- Joins a leg of a drone's landing gear to its skid.
- Datum: the skid's axis, at the middle of the joint.
- Skid: 20 mm aluminium tube that runs straight through, fixed by one 4 mm rivet.
- Leg: 20 mm aluminium tube, square to the skid. An M4 bolt crosses it 33 mm from the skid's axis.
- The leg leans 24 degrees from upright. The floor is 22 mm below the skid's axis.
- Hard landing: 266 N upward on a cushion centred 161 mm along the skid from the leg; that is 243 N along the leg and 108 N across it.
- A bent leg must be replaceable with hand tools.
- Mud, rain and spray residue.
- 1,200 a year.

A tee with three tube seats is a moulding's work: PA6-GF30, split along both axes, with a slide in each mouth. It doesn't corrode.

The walls round the tubes are about 3 mm. The run is 28 mm long and 27 mm across, so it stays 8.5 mm off the floor. The branch reaches 46 mm from the skid's axis and holds the last 33 mm of the leg. The 108 N across the leg bend it by 5 N m at the branch's mouth. The cushion's offset adds 43 N m fore and aft, which skid and leg share, so the tee needs a proof load.

The skid's seat is used as moulded, snug in the middle and wider toward its ends by the draft. The leg's seat is reamed to 20.1 mm, because play there would let the leg rock. The cone left by the reaming tool's point is the leg's stop, 13 mm from the axis. The cross hole is 4.3 mm. There is no glue, so one bolt frees a bent leg from the tee.

CAD program (CadQuery, mm):

```python
"""Skid tee. x runs along the skid, and z up the leg, so z leans 24 degrees from upright."""

import math
import cadquery as cq

DRAFT = math.tan(math.radians(0.6))
RIVET_HOLE = 4.1
GEAR_D = 20
TEE_WALL = 3
TEE_RUN = 28
TEE_BRANCH = 46
TEE_STOP = 13
TEE_FIXING = 33
LEG_SEAT_D, LEG_CORE_D, CROSS_HOLE = GEAR_D + 0.1, GEAR_D - 1, 4.3  # a leg's seats as reamed and as moulded, and its cross bolts' holes


def turned(points):
    """A solid of revolution about z from (radius, station) points."""
    return cq.Workplane("XZ").polyline(points).close().revolve(360, (0, 0), (0, 1))


TEE_R = GEAR_D / 2 + TEE_WALL


def tube_seat(d, start, end):
    """A moulded seat for a tube along z: snug at start, with draft and a lead-in toward the end."""
    r = d / 2 + 0.05
    wide = r + (end - 0.6 - start) * DRAFT
    return turned([(0, start), (r, start), (wide, end - 0.6), (wide + 0.6, end), (0, end)])


def ream_leg_seat(body, start, end):
    """The cone that the drill's point leaves is the leg's stop."""
    return body.cut(turned([(0, start - 0.3 * LEG_SEAT_D), (LEG_SEAT_D / 2, start), (LEG_SEAT_D / 2, end + 1), (0, end + 1)]))


def skid_tee_moulding():
    run_seat = tube_seat(GEAR_D, 0, TEE_RUN / 2)
    # A seat with a shoulder takes a leg's end: it has stock for reaming, and is cored on through to the cross bore.
    leg_seat = tube_seat(LEG_CORE_D, TEE_STOP, TEE_BRANCH)
    leg_core = turned([(0, 0), (8.4, 0), (8.6, TEE_STOP), (0, TEE_STOP)])
    return (
        cq.Workplane("YZ")
        .circle(TEE_R + 0.5)
        .extrude(TEE_RUN / 2, both=True)
        .union(cq.Workplane("XY").circle(TEE_R).extrude(TEE_BRANCH))
        .cut(run_seat.rotate((0, 0, 0), (0, 1, 0), 90))
        .cut(run_seat.rotate((0, 0, 0), (0, 1, 0), -90))
        .cut(leg_seat.union(leg_core))
    )


moulding = skid_tee_moulding()
tee = ream_leg_seat(moulding, TEE_STOP, TEE_BRANCH)

cross_hole = (
    cq.Workplane("XZ", origin=(0, 0, TEE_FIXING))
    .circle(CROSS_HOLE / 2)
    .extrude(TEE_R + 1, both=True)
)
rivet_hole = (
    cq.Workplane("XZ", origin=(0, TEE_R + 1.5, 0))
    .circle(RIVET_HOLE / 2)
    .extrude(8)
)

result = tee.cut(cross_hole).cut(rivet_hole)
```
